- Upright main tube of a four-way pipe cross in the fore-vacuum line of a pumping station.
- Datum: the point where all the axes cross.
- Below: KF40 sealing face (ISO 2861, 55 mm flange) at 60 mm.
- Above: a formed bellows, 47 mm outside and 37.6 mm bore with a 0.2 mm ply, is welded on at 53 mm.
- Left: a horizontal branch of 42.4 mm outside and 38.4 mm bore, welded on, with full flow into the run.
- Right: a gauge branch of 28 mm outside and 24 mm bore, welded to the run's outside.
- Atmosphere outside, vacuum inside; the welds must be leak-tight and free of pockets.
- Carries no valves: it stands on the backing valve, which is clamped to the turbo pump's outlet, and the roughing valve above the bellows is clamped to the main valve.
- Under vacuum the bellows above pulls it upward, and the bellows hose on the left branch pulls it to the left, with about 140 N each (42.3 mm mean diameter, 0.1 MPa).
- 120 a year.

The left branch needs full flow, so the run takes the same tube size, 42.4 by 38.4 mm. Two equal tubes meet in flat planes, and the opening is therefore a plain 90° notch: two 45° cuts that meet on the axis. The branch gets a matching point, and the joint needs no curved edge.

The run is turned from 304 in one piece with its KF40 flange, which saves a weld, and then notched by milling. A 24 mm hole on the right matches the gauge branch's bore.

At the top the tube ends in a rim 47 mm across and 1.5 mm thick. It meets the bellows' outer edge at its own diameter, and its thin section takes the weld's heat more like the 0.2 mm ply than a thick flange would.

CAD program (build123d, mm):

```python
"""Cross run."""

import math
from collections import namedtuple
from build123d import *

Ring = namedtuple("Ring", "bore cord")
Klein = namedtuple("Klein", "outside recess ring ring_bore clamp_bore clamp_outside")


def polar(radius, angle):
    return radius * math.cos(math.radians(angle)), radius * math.sin(math.radians(angle))


def tan(angle):
    return math.tan(math.radians(angle))


CENTRE = [(0, 0)]
KF40 = Klein(55, 41.2, Ring(42, 5), 38.5, 47, 64)
KF_RIM = 3
KF_RECESS = 2.5
KF_TAPER = 15
CROSS_LEG = 60
CROSS_TOP = 53
LINE_D = 42.4
LINE_BORE = 38.4
BRANCH_BORE = 24
HOSE_D = 47
CUFF_RIM = 1.5


def turn(profile, mode=Mode.ADD, on=Plane.XY):
    """Revolves (radius, height) or (radius, height, corner radius) points about the plane's normal."""
    revolve(outline(profile, Plane(on.origin, on.x_dir, -on.y_dir)), Axis(on.origin, on.z_dir), mode=mode)


def outline(points, on=Plane.XY):
    with BuildSketch(on) as sketch:
        with BuildLine():
            Polyline(*[point[:2] for point in points], close=True)
        make_face()
        for x, y, radius in (point for point in points if len(point) == 3):
            fillet(sketch.vertices().sort_by_distance((x, y, 0))[0], radius)
    return sketch.sketch


def prism(points, z0, z1, on=Plane.XY, mode=Mode.ADD):
    return extrude(outline(points, on.offset(z0)), z1 - z0, dir=on.z_dir, mode=mode)


def disc(d, z0, z1, at=CENTRE, on=Plane.XY, bore=0, mode=Mode.ADD):
    with BuildSketch(on.offset(z0)) as sketch:
        with Locations(*at):
            Circle(d / 2)
            if bore:
                Circle(bore / 2, mode=Mode.SUBTRACT)
    extrude(sketch.sketch, z1 - z0, dir=on.z_dir, mode=mode)


def drill(d, z0, z1, at=CENTRE, on=Plane.XY, bore=0):
    disc(d, z0, z1, at, on, bore, Mode.SUBTRACT)


def radial(angle, z=0):
    """A plane on the axis that looks outward at this angle; its y runs along the axis."""
    return Plane((0, 0, z), (*polar(1, angle + 90), 0), (*polar(1, angle), 0))


def kf_flange(size, tube, bore, face=0, way=1):
    """The profile of an ISO 2861 flange from the bore round to the tube, which runs off along way."""
    back = KF_RIM + (size.outside - tube) / 2 * tan(KF_TAPER)
    points = [(bore, KF_RECESS), (size.recess, KF_RECESS), (size.recess, 0), (size.outside, 0), (size.outside, KF_RIM), (tube, back)]
    return [(d / 2, face + way * z) for d, z in points]


def weld_rim(end):
    return [(LINE_D / 2, end - CUFF_RIM), (HOSE_D / 2, end - CUFF_RIM), (HOSE_D / 2, end), (LINE_BORE / 2, end)]


with BuildPart() as piece:
    turn([*kf_flange(KF40, LINE_D, LINE_BORE, -CROSS_LEG), *weld_rim(CROSS_TOP)])
    prism([(0, 0), (-LINE_D, LINE_D), (-LINE_D, -LINE_D)], -LINE_D, LINE_D, Plane.XZ, Mode.SUBTRACT)
    drill(BRANCH_BORE, 0, LINE_D, on=radial(0))

result = piece.part
```
